- The fixed core of an outrunner motor that drives a drone's propeller: it holds the stator outside and the shaft's bearings inside.
- Datum: the mounting deck's top face, on the motor axis; z up.
- Deck: a recess 44.06 mm across and 1 mm deep, with four M3 screws from below on a 16 mm radius, each reaching 7 mm in.
- Stator: bore 38 mm, 20 mm high, standing from z 8 to 28.
- Two bearings 12 x 24 x 6 mm, their undersides at z -1 and 23, with an 18 mm spacer between the outer rings.
- The shaft widens to 15 mm above z 30, and carries a circlip under the lower bearing's inner ring. The rotating bell's inner face is at z 33.
- Thrust of 150 N pulls the shaft up; torque reaches 5.5 N m.
- Warm, with damp, dusty cooling air.
- Yearly need: 1,800.

Stator and bearings must share one axis, so this is a turned part. The bearing bore, the stator's seat and the foot's register are cut in one chucking, the seat with a tool that reaches in behind the foot. 6061 is light and leads the stator's heat into the deck.

Thrust passes from the lower bearing through the spacer to the upper outer ring. A lip at the top, bored 20.5 mm, stops that ring and still clears the 15 mm shaft. The carrier ends at z 31, 2 mm under the bell.

Outside, a 44 mm foot ends in a shoulder at z 8 on which the stator sits. Its seat is 37.95 mm, for bonding: a press fit would squeeze the upper bearing. The bond sees only 5,500 / (19 x 2,390 mm²) = 0.12 MPa. The bearing bore, 24.03 mm, leaves room for retaining compound, so no force goes through the balls at assembly.

Four blind M3 threads, 8.5 mm deep, take the screws.

The part in CadQuery (millimetres):

```python
"""Stator carrier."""

import math
import cadquery as cq

PITCH = {3: 0.5, 4: 0.7, 5: 0.8, 6: 1}
TAP_DRILL = {3: 2.5, 4: 3.3, 5: 4.2, 6: 5}
CARRIER_FOOT, CARRIER_SEAT, CARRIER_H, CARRIER_SUNK, CARRIER_SCREW_R, CARRIER_LIP = 44, 38, 31, 1, 16, 20.5
BEARING = (12, 24, 6)
BEARING_PLAY = 0.03
BEARING_Z = (-CARRIER_SUNK, 23)
STATOR_Z = 8


def spun(section):
    """Revolves (radius, height) points about z."""
    return cq.Workplane("XZ").polyline(section).close().revolve(360, (0, 0), (0, 1))


def tapped(size, depth):
    """A blind one is drilled three pitches deeper than its thread."""
    r, drilled = TAP_DRILL[size] / 2, depth + 3 * PITCH[size]
    point = r / math.tan(math.radians(59))
    return spun([(0, 0), (size / 2, 0), (size / 2, depth), (r, depth), (r, drilled), (0, drilled + point)])


CARRIER_BONDED = CARRIER_SEAT - 0.05
BEARING_TOP, BEARING_SEAT = BEARING_Z[1] + BEARING[2], BEARING[1] + BEARING_PLAY
CARRIER_OUT = [(CARRIER_FOOT / 2 - 0.3, -CARRIER_SUNK), (CARRIER_FOOT / 2, 0.3 - CARRIER_SUNK), (CARRIER_FOOT / 2, STATOR_Z), (CARRIER_BONDED / 2, STATOR_Z),
               (CARRIER_BONDED / 2, CARRIER_H - 1.5), (CARRIER_BONDED / 2 - 0.6, CARRIER_H)]
CARRIER_IN = [(BEARING_SEAT / 2 + 0.4, -CARRIER_SUNK), (BEARING_SEAT / 2, 0.4 - CARRIER_SUNK), (BEARING_SEAT / 2, BEARING_TOP), (CARRIER_LIP / 2, BEARING_TOP), (CARRIER_LIP / 2, CARRIER_H)]


def make_stator_carrier():
    screw_hole = tapped(3, 8.5).val()
    screw_holes = (
        cq.Workplane("XY", origin=(0, 0, -CARRIER_SUNK))
        .polarArray(CARRIER_SCREW_R, 45, 360, 4)
        .eachpoint(lambda loc: screw_hole.moved(loc))
    )
    return spun([*CARRIER_OUT, *reversed(CARRIER_IN)]).cut(screw_holes)


result = make_stator_carrier()
```
